57,600 end caps a year are needed to guide and insulate the wire where it turns round the end of a stator tooth. Measured from the motor's axis along the tooth, which is 15 mm wide, the winding space runs from 54.5 to 73 mm, and the yoke behind it has a 3 mm hole at 78.5; slot liners stand 2 mm out of the iron, and the next teeth follow at 30° steps. In the slots between them, wedges stand 11 mm out of the iron, and their heads leave 23.1 mm free across the tooth at 54.5. The coil, wound under tension and then soaked in resin, builds up 6.1 mm at its inner end and 10.8 at its outer end; it runs at about 140 °C, and above the iron 14 mm is free at the inner end and 17 at the outer.

PPS with 40% glass stays stiff at 140 °C and fills thin cheeks, and 57,600 a year pays for a mould. The cap parts on the face that lies on the tooth, so everything above it drafts one way. The end of the foot leans in by 0.05 mm over its 3.5 mm height, as the saddle's sides do; upright, it would have no draft and would drag along the mould.

The saddle is 3.5 mm high, which lifts the wire 1.5 mm over the liners' ends, and its long edges are rounded to 1.5 mm for the wire. Two cheeks, 1.6 mm thick, keep the coil from sliding off. The inner one is 11.5 mm high for a coil that reaches 3.5 + 6.1 = 9.6, and the outer one 15.5 for 14.3. They are 23 and 34 mm wide: the inner one passes between the wedges' heads with only 0.05 mm to spare a side, and the outer one fits between the neighbours. A foot runs out over the yoke with a peg that tapers from 2.92 to 2.76 mm, so it enters the 3 mm hole easily and keeps the cap from shifting. With at least 0.08 mm of play it doesn't grip, so the winding fixture must hold the cap down until the wire does.

The part in CadQuery (millimetres):

```python
"""Tooth insulator. The end cap of a tooth: a saddle for the wire between two cheeks, with a foot that is pegged to the yoke."""

import cadquery as cq

TOOTH_W = 15
SHOE_AT = 54.5
SHOE_L = 4
SLOT_FLOOR = 73
PEG_AT, PEG_D, PEG_L = 78.5, 3, 3
LINER_OVERHANG = 2
SADDLE_T, CHEEK_T, INNER_CHEEK, OUTER_CHEEK = LINER_OVERHANG + 1.5, 1.6, (TOOTH_W + 2 * SHOE_L, 11.5), (34, 15.5)  # insulator; cheeks: width, height

insulator = (
    cq.Workplane("YZ")
    .workplane(offset=SHOE_AT - CHEEK_T / 2)
    .polyline([(-TOOTH_W / 2, 0), (TOOTH_W / 2, 0), (TOOTH_W / 2 - 0.05, SADDLE_T), (0.05 - TOOTH_W / 2, SADDLE_T)])
    .close()
    .extrude(PEG_AT + PEG_D - SHOE_AT + CHEEK_T / 2)
    .edges("|X and >Z")
    .fillet(1.5)
)

foot_end = PEG_AT + PEG_D  # leans in like the saddle's sides, by 0.05 over SADDLE_T
insulator = insulator.cut(
    cq.Workplane("XZ")
    .polyline([(foot_end, 0), (foot_end - 0.1, 2 * SADDLE_T), (foot_end + 1, 2 * SADDLE_T), (foot_end + 1, 0)])
    .close()
    .extrude(TOOTH_W, both=True)
)

for at, (width, height) in ((SHOE_AT - CHEEK_T / 2, INNER_CHEEK), (SLOT_FLOOR + CHEEK_T / 2, OUTER_CHEEK)):
    outline = cq.Sketch().rect(CHEEK_T, width).vertices().fillet(0.5).reset()
    cheek = cq.Workplane("XY", origin=(at, 0, 0)).placeSketch(outline).extrude(height, taper=0.6)
    insulator = insulator.union(cheek)

peg = cq.Solid.makeCone(PEG_D / 2 - 0.12, PEG_D / 2 - 0.04, PEG_L, pnt=cq.Vector(PEG_AT, 0, -PEG_L))
insulator = insulator.union(cq.Workplane(obj=peg))

result = insulator
```
